A robot vacuum cleaner carries its dirt behind its drive wheels, and a full bin takes the load off the front caster. A weight above the caster has to put it back. Origin: the caster's swivel axis, at the top of the two mounting posts; x is across, y to the rear; mm.

- At least 340 g, centred on the swivel axis.
- The posts stand at x = ±45.5, y = 0, and take thread-forming screws of 2.9.
- The caster's socket, up to 8.9 across, rises 17 through the middle; a clip 7 across sits on top of it.
- Two motors, 32 across, stand at (±62.3, +24.6).
- Posts behind limit it to y = +15. In front it stays within 136 of a point at y = +113.
- Height with screw heads: 25.
- Dry indoor air, some dust.
- 200,000 a year.

The room is small for 340 g, so density decides: mild steel, at 7.85 g/cm³. The shape needs nothing but length and three holes. Flat bar, sawn and drilled in a jig, gives that without a casting mould, and plating keeps it from rusting.

The bar is 100 x 25 x 20 mm. Less its holes it has 48.1 cm³, or 378 g, 11% above the need.

Length is limited at all four corners. The rear ones pass the motors by about 1.2 mm; the front ones lie at a radius of 135.1 mm, 0.9 mm inside the limit. A longer bar of this width would soon touch both.

A 10 mm hole in the middle goes over the caster's socket with at least 0.5 mm all round, and lets the clip sit inside. So the weight is centred on the swivel axis instead of beside it. Two 3.2 mm holes at ±45.5 mm take the screws, whose heads stay below the 25 mm limit.

The part in build123d (millimetres):

```python
"""Counterweight."""

import math
from build123d import *

DRAFT = 0.6
LEAD_IN = 0.4
SIDES = (1, -1)  # left, right
LARGE = dict(d=2.9, pilot=2.3, clear=3.2, head=5.5, boss=6.5)
CASTER_Y = -113
WEIGHT = (100, 25, 20)
WEIGHT_HOLE = 10
WEIGHT_SCREW_X = 45.5


def pad(w, h, *spots, r=0):
    """Rectangles about their middles."""
    with BuildSketch() as s:
        with Locations(*spots or [(0, 0)]):
            RectangleRounded(w, h, r) if r else Rectangle(w, h)
    return s.sketch


def outline(*corners):
    area = sum(a[0] * b[1] - a[1] * b[0] for a, b in zip(corners, corners[1:] + corners[:1]))
    with BuildSketch() as s:
        Polygon(*(corners if area > 0 else corners[::-1]), align=None)
    return s.sketch


CUT = Mode.SUBTRACT


def drafted(sketch, z0, z1, lean=DRAFT, on=Plane.XY):
    """The sketch, true to size at z0, extruded to z1 and narrowing on the way."""
    neutral = Plane(on.offset(z0).origin, z_dir=on.z_dir * math.copysign(1, z1 - z0))
    solids = [Solid.extrude(on.offset(z0) * face, on.z_dir * (z1 - z0)) for face in sketch.faces()]
    sides = lambda solid: [f for f in solid.faces() if abs(f.normal_at().dot(on.z_dir)) < 0.5]
    return Part([solid.draft(sides(solid), neutral, lean) if lean else solid for solid in solids])


def revolved(profile, spots=((0, 0),), on=Plane.XY, arc=360, start=0):
    """A profile of (r, z) or (r, z, corner radius), revolved about z at each spot."""
    section = outline(*(c[:2] for c in profile))
    for r, z, radius in (c for c in profile if len(c) > 2):
        section = section.faces()[0].fillet_2d(radius, [section.vertices().sort_by_distance((r, z))[0]])
    solid = Solid.revolve(Plane.XZ.rotated((0, 0, start)) * section.faces()[0], arc, Axis.Z)
    return Part([on.location * Pos(*spot) * solid for spot in spots])


def prism(sketch, z0, z1, mode=Mode.ADD, lean=DRAFT, on=Plane.XY):
    add(drafted(sketch, z0, z1, lean, on), mode=mode)


def turned(profile, spots=((0, 0),), mode=Mode.ADD, **how):
    add(revolved(profile, spots, **how), mode=mode)


def bore(d, z0, z1, spots=((0, 0),), lean=0, on=Plane.XY, mouth=LEAD_IN):
    """A hole from its chamfered mouth z0 to its floor z1, where it is d across."""
    way, wide = math.copysign(1, z1 - z0), d / 2 + abs(z1 - z0) * math.tan(math.radians(lean))
    turned([(0, z0), (wide + mouth, z0), *([(wide, z0 + way * mouth)] if mouth else []), (d / 2, z1), (0, z1)], spots, CUT, on=on)


def hole(d, z0, z1, spots=((0, 0),), on=Plane.XY):
    bore(d, z0, z1, spots, on=on, mouth=0)


def mirrored(spots):
    return [(s * x, y) for s in SIDES for x, y in spots]


WEIGHT_SCREWS = mirrored([(WEIGHT_SCREW_X, CASTER_Y)])

with BuildPart() as p:
    prism(pad(*WEIGHT[:2]), 0, WEIGHT[2], lean=0)
    hole(WEIGHT_HOLE, 0, WEIGHT[2])  # round the caster's socket
    hole(LARGE["clear"], 0, WEIGHT[2], [(x, 0) for x, _ in WEIGHT_SCREWS])

result = p.part
```
